- Job: bottom side member of a light frame in which a crate of punnets stands. Each frame has two, one at either side.
- Upright posts stand at its ends, their inner faces 220 either side of the member's middle. An M5 screw through each post enters on the member's axis.
- Two runners that carry the crate butt against its inner side, 192 either side of the middle, each on a horizontal M5 screw.
- At one side of the frame, sill and posts stand on a beam that runs along under them, and a vertical M5 screw at the sill's middle holds it down. At the other side only the runners carry the sill.
- The crate slides in over the sill that only the runners carry, so nothing there may stand higher than the runners' tops, 20 above the beam. It stops 30 short of the sill on the beam, so the head of the hold-down screw may stand up there.
- Load: up to 65 N of the frame's weight comes down through the posts.
- Damp air, washing water. 80 a year.

The 20 mm of height suits 20 × 20 slotted profile, which lies flush with the runners. I saw it from 6063-T6 to 440, the space between the posts, and tap both ends M5, 12 deep.

Two cross holes of 5.5 lie 28 from the ends for the runners' screws. A third, square to them, is at the middle for the hold-down screw. Only one side of the frame uses that one, but drilling it in every piece keeps a single part for both sides.

Where only the runners carry the sill, each post brings 32.5 N, 38 beyond a runner's screw: 32.5 × 0.038 = 1.2 Nm. That is under 5 MPa, so nothing heavier is called for.

CAD program (CadQuery, mm):

```python
"""Station sill. It lies along z with one end at z = 0, so its middle is at z = 220. The runners' screws pass along x, the hold-down screw along y."""

import cadquery as cq

# 20 x 20, slot 6
SIZE = 20
SLOT = 6.2
LIP = 1.8
INSIDE = 11
SHOULDER = 3.5
DEPTH = 6.1
CORNER = 1
CORE = 4.2
THREAD = 5
TAP = 12
CLEAR = 5.5  # clearance holes

SIDES = (1, -1)
STATION_D = 480
RUNNER_Y = 192
LENGTH = STATION_D - 40
MIDDLE = STATION_D / 2 - 20


def quarter_turns(points, count):
    for _ in range(count):
        points = [(-v, u) for u, v in points]
    return points


def section_corners():
    half, floor = SIZE / 2, INSIDE / 2 - (DEPTH - SHOULDER)
    side = [
        (half - CORNER, half),
        (SLOT / 2, half),
        (SLOT / 2, half - LIP),
        (INSIDE / 2, half - LIP),
        (INSIDE / 2, half - SHOULDER),
        (floor, half - DEPTH),
    ]
    side += [(-u, v) for u, v in side[::-1]]
    return [c for turn in range(4) for c in quarter_turns(side, turn)]


runner_holes = (
    cq.Workplane("YZ")
    .pushPoints([(0, MIDDLE + s * RUNNER_Y) for s in SIDES])
    .circle(CLEAR / 2)
    .extrude(SIZE / 2, both=True)
)
hold_down_hole = (
    cq.Workplane("XZ")
    .center(0, MIDDLE)
    .circle(CLEAR / 2)
    .extrude(SIZE / 2, both=True)
)

result = (
    cq.Workplane("XY")
    .polyline(section_corners())
    .close()
    .circle(CORE / 2)
    .extrude(LENGTH)
    .faces(">Z")
    .workplane()
    .hole(THREAD, TAP)
    .faces("<Z")
    .workplane()
    .hole(THREAD, TAP)
    .cut(runner_holes)
    .cut(hold_down_hole)
)
```
